A rack power strip needs a top and two ends over its folded pans, which are 437.6 mm wide, 43 high and 183 deep. With x from the middle, y back from the front and z up from the underside, the pans offer M3 threads at y 5, 101.5 and 178, z 6.5 in each end, and at x 0 and ±194, y 11 and 172 on top. Rack posts stand 450 apart and the unit is 44.45 high; mounting arms 4 mm thick lie flat on each end, with M4 screws at y 52.5 and 150.5, z 22, and carry the whole strip of 3 kg. About 10 W must leave by natural draught through openings of 5 mm at most, and an M4 earth point is needed inside the right end at y 40, z 32. Yearly need: 4,000.

Top and ends together make a plain U with two bends, so I punch and fold it from 1 mm DC01 steel and powder coat it. It is 440 wide and 44 high outside. That leaves 0.2 mm at each end over the pans for paint and bending scatter, and 5 mm a side for the arms.

Nothing may stand proud under the arms or against the next unit, so all twelve screw holes are countersunk for thin M3 heads. The arms' threads are M4 nuts clinched from inside, because 1 mm of sheet can't hold an M4 thread.

For the air, each end has 49 holes of 3 mm in three rows, which the arms must leave open. The rows above and below have 17 holes. The middle one has 15, because a seventeen-hole row would run into the arm nuts at the same height. The earth point is a hole for a clinched M4 stud.

The part in FreeCAD (millimetres):

```python
"""Cover."""

import FreeCAD as App
import Part
from FreeCAD import Vector

WIDTH, DEPTH, HEIGHT = 440, 183, 44
T, BEND_R = 1, 0.6  # sheet and inside bend radius
SCREW_XS = (-194, 0, 194)
TOP_SCREW_YS = (11, DEPTH - 11)  # the rear row stays the wall against the cord's pull
VENT_Y, VENT_D, VENT_PITCH, VENT_ROW, VENT_COUNT = 101.5, 3, 5.75, 6, 17
END_SCREW_YS, END_SCREW_Z = (5, VENT_Y, DEPTH - 5), 6.5
ARM_NUT_YS = (VENT_Y - 49, VENT_Y + 49)  # M4 threads for the arms of a 19 inch rack kit
M4 = 4
HEAD_D, SINK_HOLE = 5.5, 4.1
M4_SHANK = 5.4
VENTS = [(VENT_Y + (k - (count - 1) / 2) * VENT_PITCH, HEIGHT / 2 + row * VENT_ROW)
         for row, count in ((-1, VENT_COUNT), (0, VENT_COUNT - 2), (1, VENT_COUNT)) for k in range(count)]
COVER_STUD = (40, 32)

# The outsides of the ends and the top
right = Vector(WIDTH / 2, 0, 0)
left = Vector(-WIDTH / 2, 0, 0)
top = Vector(0, 0, HEIGHT)


def block(width, height, radius):
    """A block as deep as the cover, with its two long top edges rounded."""
    box = Part.makeBox(width, DEPTH, height, Vector(-width / 2, 0, 0))
    edges = [e for e in box.Edges
             if e.CenterOfMass.z > height - 0.01 and abs(e.CenterOfMass.x) > width / 2 - 0.01]
    return box.makeFillet(radius, edges)


cover = block(WIDTH, HEIGHT, BEND_R + T).cut(block(WIDTH - 2 * T, HEIGHT - T, BEND_R))

# Vents and arm nuts, through both ends
holes = [Part.makeCylinder(VENT_D / 2, WIDTH, left + Vector(0, y, z), Vector(1, 0, 0)) for y, z in VENTS]
holes += [Part.makeCylinder(M4_SHANK / 2, WIDTH, left + Vector(0, y, HEIGHT / 2), Vector(1, 0, 0))
          for y in ARM_NUT_YS]

holes.append(Part.makeCylinder(M4 / 2, T, right + Vector(0, *COVER_STUD), Vector(-1, 0, 0)))

cover = cover.cut(holes)

# Countersunk cover screws
for inward, points in (
    (Vector(1, 0, 0), [left + Vector(0, y, END_SCREW_Z) for y in END_SCREW_YS]),
    (Vector(-1, 0, 0), [right + Vector(0, y, END_SCREW_Z) for y in END_SCREW_YS]),
    (Vector(0, 0, -1), [top + Vector(x, y, 0) for y in TOP_SCREW_YS for x in SCREW_XS]),
):
    for point in points:
        shank = Part.makeCylinder(SINK_HOLE / 2, T, point, inward)
        head = Part.makeCone(HEAD_D / 2, HEAD_D / 2 - T, T, point, inward)
        cover = cover.cut(shank).cut(head)

result = cover
Part.show(result)
```
